- Closes the upstream end of a spring housing that stands in the middle of a fire nozzle, and leads the water round it.
- Datum: the housing's end face; upstream is negative.
- Housing: 46 mm outside. Its mouth is plain, 42.1 mm wide and 3.5 mm deep; a female M42×1.5 thread follows to a depth of 14 mm, then a 42.4 mm relief to 17.5 mm and a 40 mm bore.
- Inside, a 10 mm threaded rod end reaches to −4 and must stay free.
- The pipe upstream has a 65 mm bore and is clear for 80 mm. Water arrives at 9 m/s.
- The nozzle points between 32° and 90° upward, so this is the low end. Water left in the housing must run out through it.
- It is fitted and removed from upstream, down the pipe.
- One per nozzle, 200 a year.

Everything here is round except the tool's grip, so I turn it from 6061 bar and broach one hexagon.

Outside, it is 32 mm long and tapers over the last 24 mm from 46 mm to a blunt 18 mm end, with rounded shoulders, so the stream parts gradually. The load is small: 0.5 × 1000 × 9² = 40 kPa over 1660 mm² is about 70 N.

The tool can only come from the front of the nose, so a 10 mm hexagon key hole runs in along the axis. The same hole is the drain. Inside, a cone leads from 35 mm down to it with a half angle of 28.5°. At 32° of elevation its lowest side therefore still falls by 3.5°, and no pool stays in the nose. Behind its rim, which stands 3.7 mm above the floor of the housing's thread relief, about 0.15 ml does stay at 32°: three drops, with room to freeze. The cone also leaves the rod end free at −4. An M42×1.5 thread, 11 mm long behind a 3 mm relief, holds it.

The part in FreeCAD (millimetres):

```python
"""Cartridge nose."""

import math

import FreeCAD as App
import Part
from FreeCAD import Vector

FINE_RELIEF = 3
CARTRIDGE_D = 46
NOSE_THREAD = 42
NOSE_THREAD_L = 14
NOSE_L = 32
NOSE_KEY = 10
NOSE_ROOM = 35


def fine_male(d, z, length, way):
    relief = d / 2 - 1.6
    return [(relief, z), (relief, z + way * FINE_RELIEF), (d / 2, z + way * FINE_RELIEF),
            (d / 2, z + way * (length - 1)), (d / 2 - 1, z + way * length)]


def fillet_rim(shape, r, z, size):
    """Round the circular edge of radius r at height z."""
    rim = [e for e in shape.Edges
           if isinstance(e.Curve, Part.Circle)
           and abs(e.Curve.Radius - r) < 1e-4 and abs(e.Curve.Center.z - z) < 1e-4]
    return shape.makeFillet(size, rim)


NOSE_KEY_Z = 17 - NOSE_L


def nose_blank():
    corners = [(NOSE_KEY / 2, -NOSE_L), (9, -NOSE_L), (CARTRIDGE_D / 2, -8), (CARTRIDGE_D / 2, 0),
               *fine_male(NOSE_THREAD, 0, NOSE_THREAD_L, 1),
               (NOSE_ROOM / 2, NOSE_THREAD_L), (NOSE_ROOM / 2, 8), (NOSE_KEY / 2, NOSE_KEY_Z)]
    points = [Vector(r, 0, z) for r, z in corners]
    section = Part.Face(Part.makePolygon(points + points[:1]))
    blank = section.revolve(Vector(0, 0, 0), Vector(0, 0, 1), 360)
    blank = fillet_rim(blank, 9, -NOSE_L, 3)
    return fillet_rim(blank, CARTRIDGE_D / 2, -8, 10)


def hexagon(across, z):
    radius = across / 2 / math.cos(math.radians(30))
    points = [Vector(radius * math.cos(math.radians(60 * i)), radius * math.sin(math.radians(60 * i)), z)
              for i in range(6)]
    return Part.Face(Part.makePolygon(points + points[:1]))


# It takes a hexagon key. The cartridge drains through that hole, down a cone that falls even at the lowest elevation
nose = nose_blank().cut(hexagon(NOSE_KEY + 0.1, -NOSE_L).extrude(Vector(0, 0, NOSE_L)))

result = nose.removeSplitter()
Part.show(result)
```
